This part joins one corner of a drone's square frame to a rotor arm. The datum is where the centre lines of the two frame beams cross.

- **Beams:** 25 x 60 mm box, 2 mm wall, ending 60 mm from the datum. An M6 bolt passes down through each at 87 mm.
- **Arm:** a 60 mm tube, pointing outward on the diagonal at the beams' mid-height. Two 9 mm cables and a 4 mm one pass from the frame into it.
- **Leg socket:** a flat flange 35 mm below the arm's axis, held by M6 screws from above. They are on the diagonal, 11.6 mm inward and 21.4 mm outward, and 48 mm along one beam. That beam is on the left at two corners and on the right at the others.
- **Antenna:** an M6 stud on top, 5.7 mm outward and 25.5 mm to one side.

The rotor lifts with up to 700 N, 928 mm from the datum. Plan for 6000 a year, outdoors and in spray.

Three members meet here at odd angles, with cables through the middle. At 6000 a year that is a job for an A380 die casting. I make it symmetrical about the diagonal, with screw holes on both sides, so one die serves all four corners.

The arm's seat is 70 mm deep, with its mouth 43 mm outward. The moment there is 700 x 0.885 = 620 N m. Over two thirds of the seat's length that is a couple of 13 kN, or about 6 MPa on each half of the seat. The seat is bored to 60.2 mm for a glue line, and two M6 bolts cross it.

Each beam slides 36 mm over a plug, and stops on a shoulder. The room for glue is 0.15 mm above and below. On the flanks it grows with the draft, from 0.15 mm at mid-height to 0.54 mm at the upper and lower edges, so the glue must be one that fills such a gap. A 52 mm cable way opens from the frame into the tube.

The plugs are the weakest place. The moment at the datum is 700 x 0.928 = 650 N m, which bends each beam with 650 x 0.707 = 460 N m. At the shoulder the pockets leave a plug two walls. At about 3 mm these would have a section modulus of 3260 mm3. That makes 140 MPa, where A380 yields at about 160, and leaves next to nothing for gusts, pores and the sharp corner of the step. So the pockets are narrow enough to leave walls of about 5 mm: 5330 mm3 and 86 MPa.

The body is 70 mm high, so its underside meets the leg socket. Pockets from above and below keep the walls thin, and four M4 threads in the outer flange take a cover for the glue line. The upper pocket in each plug is open beside the beam's end, so spray would stand in it under the beam. A 5 mm hole drains each down through its 4 mm floor, 58.5 mm from the datum. The upper pocket in the middle of the body would hold spray too, and is 20 mm deep at its two ends. A 4 mm hole drains each end out through the side wall, square to the beam, 40 mm from the datum and 16.5 mm above mid-height, so that it cuts just into the pocket's floor. It is drilled 10 mm deep, to reach the groove beside the cable way as well.

The model, in build123d:

```python
"""Corner node. Takes a root tube, and plugs into two beams, which stop on its shoulders; all three are bonded and bolted."""

import functools
import math
from collections import namedtuple
from build123d import *

TUBE = 60
TUBE_SOCKET = TUBE + 0.2  # leaves a glue line
CABLE_BORE = 52
ROOT_START = 235
SOCKET_D = 67
CORNER, SHOULDER, SPIGOT = 185, 60, 36
BEAM_W, BEAM_H, BEAM_WALL = 25, 60, 2
BEAM_HALF = CORNER - SHOULDER
NODE_HALF, NODE_TIP = 35, 305
COLLAR_SCREWS = [(y, z) for y in (-27, 27) for z in (-27, 27)]
BEAM_BOLT = 98
ROOT_BOLTS = (250, 283)
WING_BOLT = (137, 185)
ANTENNA_AT = (171, 207)
PLUG_DRAIN, SIDE_DRAIN = (126.5, 185), (145, 194)  # let spray out of the upper pockets
DRAFT, CORE_DRAFT, STOCK = 1.5, 2, 0.5  # outside, in pockets, and what is left on a face for the cutter
UP, DOWN = (0, 0, 1), (0, 0, -1)
EAST = (1, 0, 0)
WEST = (-1, 0, 0)
PLAN, SIDE, END = Plane.XY, Plane.XZ, Plane.YZ
PITCH = {3: 0.5, 4: 0.7, 5: 0.8, 6: 1, 8: 1.25, 10: 1.5, 12: 1.75}
TAP_DRILL = {3: 2.5, 4: 3.3, 5: 4.2, 6: 5, 8: 6.8, 10: 8.5, 12: 10.2}


def sin(angle):
    return math.sin(math.radians(angle))


def cos(angle):
    return math.cos(math.radians(angle))


def tan(angle):
    return math.tan(math.radians(angle))


def outline(corners):
    """A face through corners (x, y) or (x, y, radius)."""
    if sum(a[0] * b[1] - a[1] * b[0] for a, b in zip(corners, [*corners[1:], corners[0]])) < 0:
        corners = corners[::-1]
    points, ends, edges = [Vector(*c[:2]) for c in corners], [], []
    for k, (corner, p) in enumerate(zip(corners, points)):
        if len(corner) < 3:
            ends.append((p, p))
            continue
        a, b = (points[k - 1] - p).normalized(), (points[(k + 1) % len(points)] - p).normalized()
        half, r = a.get_angle(b) / 2, corner[2]
        ends.append((p + a * (r / tan(half)), p + b * (r / tan(half))))
        edges.append(Edge.make_three_point_arc(ends[-1][0], p + (a + b).normalized() * (r / sin(half) - r), ends[-1][1]))
    edges += [Edge.make_line(u[1], v[0]) for u, v in zip(ends, ends[1:] + ends[:1]) if (u[1] - v[0]).length > 1e-6]
    return Face(Wire(edges))


def both_y(half):
    """Half an outline, closed by its mirror image in y."""
    return [*half, *[(c[0], -c[1], *c[2:]) for c in half[::-1]]]


def oblong(x0, x1, y0, y1, r=None):
    return [(x, y, r) if r else (x, y) for x, y in ((x0, y0), (x1, y0), (x1, y1), (x0, y1))]


def prism(corners, plane=PLAN, start=-1000, end=1000, mode=Mode.ADD, taper=0):
    """Extrudes an outline between two offsets of its plane."""
    side = math.copysign(1, end - start)
    base = Plane(plane.offset(start).origin, x_dir=plane.x_dir, z_dir=plane.z_dir * side)
    return extrude(base * outline([(c[0], side * c[1], *c[2:]) for c in corners]), amount=abs(end - start), dir=base.z_dir, taper=taper, mode=mode)


def cone(at, along, d, length, draft=DRAFT):
    """A boss or a core pin, which narrows from its root."""
    return Solid.make_cone(d / 2, d / 2 - length * tan(draft), length, Plane(at, z_dir=along))


def drafted(corners, plane, parting, *ends, draft=DRAFT):
    """An outline that is widest on the parting, and narrows toward each end."""
    for end in ends:
        prism(corners, plane, parting, end, taper=draft)


def core_pins(at, mouth, d, depth, draft=CORE_DRAFT):
    """A pin from each half of the die, where a hole along z is finished later."""
    return [cone((*at[:2], side * mouth), (0, 0, -side), d, depth, draft) for side in (1, -1)]


def pockets(corners, mouth, floor, r=1, draft=CORE_DRAFT):
    """The same pocket above and below a parting at z = 0."""
    add([punch(corners, PLAN, side * mouth, side * floor, r, draft) for side in (1, -1)], mode=Mode.SUBTRACT)


def punch(corners, plane, mouth, floor, r=1, draft=CORE_DRAFT):
    """The steel that forms a pocket: drafted, with a rounded tip."""
    with BuildPart() as steel:
        prism(corners, plane, mouth, floor, taper=draft)
        if r:
            fillet(steel.faces().sort_by(Axis(plane.origin, plane.z_dir))[-1 if floor > mouth else 0].edges(), r)
    return steel.part


def socket_core(at, along, d, depth):
    """Leaves stock in a tube's seat, for the boring head."""
    return cone(at, along, d - 2 * STOCK + 0.2, depth - STOCK, 1.3)


Bore = namedtuple("Bore", "at along d depth kind lead", defaults=("drill", 0))


def hole_tool(h):
    r = h.d / 2
    profile = [(0, 0), *([(r + h.lead, 0), (r, h.lead)] if h.lead else [(r, 0)]), (r, h.depth)]
    if h.kind == "blind tap":
        r, deep = TAP_DRILL[h.d] / 2, h.depth + 3 * PITCH[h.d]
        profile += [(r, h.depth), (r, deep), (0, deep + r / tan(59))]
    else:
        profile += [(0, h.depth + (r / tan(59) if h.kind == "blind" else 0))]
    return Plane(h.at, z_dir=h.along) * Solid.revolve(SIDE * outline(profile), 360, Axis.Z)


def cut_holes(holes):
    for h in holes:
        add(hole_tool(h), mode=Mode.SUBTRACT)


def from_corner(x, y, z=0):
    """A point of the frame's rear left quarter, seen from its corner node."""
    return (x - CORNER, y - CORNER, z)


def in_node(x, y, z=0):
    """The same point in the node's own axes, whose x runs along the arm."""
    return tuple(Vector(from_corner(x, y, z)).rotate(Axis.Z, -45))


NODE_R, PLUG_HALF, PLUG_HIGH = CORNER / cos(45), BEAM_W / 2 - BEAM_WALL - 0.15, BEAM_H / 2 - BEAM_WALL - 0.15
NODE_THROAT = in_node(BEAM_HALF + 8, CORNER - PLUG_HALF)
NODE_FACE, NODE_FLANGE, PLUG_END, PLUG_CORNER, THROAT_R = NODE_TIP - NODE_R, 6, BEAM_HALF - SPIGOT, 5, 29
NODE_HOLES = [
    Bore((NODE_FACE, 0, 0), WEST, TUBE_SOCKET, NODE_TIP - ROOT_START, "seat", 0.8),
    *[Bore((r - NODE_R, 0, NODE_HALF), DOWN, 6.6, 2 * NODE_HALF) for r in ROOT_BOLTS],
    *[Bore(in_node(*p, NODE_HALF), DOWN, 6.6, 2 * NODE_HALF) for p in (WING_BOLT, WING_BOLT[::-1])],
    *[Bore(in_node(*p, NODE_HALF), DOWN, 6, 9, "blind tap") for p in (ANTENNA_AT, ANTENNA_AT[::-1])],
    *[Bore(in_node(*p, PLUG_HIGH), DOWN, 6.6, 2 * PLUG_HIGH) for p in ((BEAM_BOLT, CORNER), (CORNER, BEAM_BOLT))],
    *[Bore((NODE_FACE, y, z), WEST, 4, NODE_FLANGE, "tap") for y, z in COLLAR_SCREWS],
    *[Bore(in_node(*p, 3), DOWN, 5, 6) for p in (PLUG_DRAIN, PLUG_DRAIN[::-1])],  # through the floor between a plug's two pockets
    *[Bore(in_node(*SIDE_DRAIN[::turn], 16.5), (-cos(45), -turn * cos(45), 0), 4, 12) for turn in (1, -1)]]  # square to each beam, into an end of the middle pocket


def node_cores():
    """The root tube's seat, and the cable way."""
    throat = NODE_THROAT[0]
    return [socket_core((NODE_FACE, 0, 0), WEST, TUBE_SOCKET, NODE_TIP - ROOT_START), cone((throat, 0, 0), EAST, CABLE_BORE, ROOT_START - NODE_R - throat + STOCK, CORE_DRAFT)]


@functools.cache
def node_casting():
    wing = lambda corners, hand=1: [(u, hand * v, *r) for x, y, *r in corners for u, v, _ in [in_node(x, CORNER + y)]]
    plug = [(PLUG_END + 3, -PLUG_HALF), (PLUG_END, 3 - PLUG_HALF), (PLUG_END, PLUG_HALF - PLUG_CORNER), (PLUG_END + PLUG_CORNER, PLUG_HALF),
            (WING_BOLT[0], PLUG_HALF, 6), (WING_BOLT[0] + 7, PLUG_HALF - 3, 6)]
    throat, room, step = NODE_THROAT[0], PLUG_HALF - 5, ROOT_START - NODE_R - 3  # the plug's walls of 5 bend with 86 MPa
    with BuildPart() as part:
        drafted(both_y([(throat + 0.5, NODE_THROAT[1] - 0.5, 3), *wing(plug), ((PLUG_HALF - 3) / cos(45) - 22, 22, 3)]), PLAN, 0, NODE_HALF, -NODE_HALF, draft=0.8)
        pockets(both_y([(throat + 3.5, 28, 2.5), (-28, 28, 2), (-27, 33.5, 2), (-13.5, 20, 3)]), NODE_HALF, 15)
        for hand in (1, -1):
            pockets(wing(oblong(BEAM_BOLT + 5.5, WING_BOLT[0] - 5.5, -room, room, 3), hand), NODE_HALF, 2, draft=1.8)
            for side in (1, -1):
                prism(wing(oblong(PLUG_END - 3, BEAM_HALF + 0.13, -BEAM_W, BEAM_W), hand), PLAN, side * NODE_HALF, side * PLUG_HIGH, Mode.SUBTRACT, 1)
        revolve(outline([(throat, 0), (throat, THROAT_R), (step - 1, THROAT_R), (step + 2, SOCKET_D / 2 - 0.5), (NODE_FACE, SOCKET_D / 2 - 0.5), (NODE_FACE, 0)]), Axis.X)
        drafted(oblong(NODE_FACE - NODE_FLANGE, NODE_FACE + 3, -NODE_HALF, NODE_HALF, 1), PLAN, 0, NODE_HALF, -NODE_HALF, draft=0.8)
        split(bisect_by=END.offset(NODE_FACE), keep=Keep.BOTTOM)
        add([cone((r - NODE_R, 0, 0), way, 17, NODE_HALF) for r in ROOT_BOLTS for way in (UP, DOWN)])
        for turn in (1, -1):
            add(cone(in_node(*ANTENNA_AT[::turn]), UP, 14, NODE_HALF))
            add([cone(in_node(*ANTENNA_AT[::turn], NODE_HALF), DOWN, 4.8, 13, 2.5), *core_pins(in_node(*WING_BOLT[::turn]), NODE_HALF, 6.4, NODE_HALF - 1, 1.6),
                 *core_pins(in_node(*(BEAM_BOLT, CORNER)[::turn]), PLUG_HIGH, 6.4, PLUG_HIGH - 1, 1.8)], mode=Mode.SUBTRACT)
        add(node_cores(), mode=Mode.SUBTRACT)
    return part.part


casting = node_casting()
holes = NODE_HOLES

with BuildPart() as part:
    add(casting)
    cut_holes(holes)

result = part.part
```
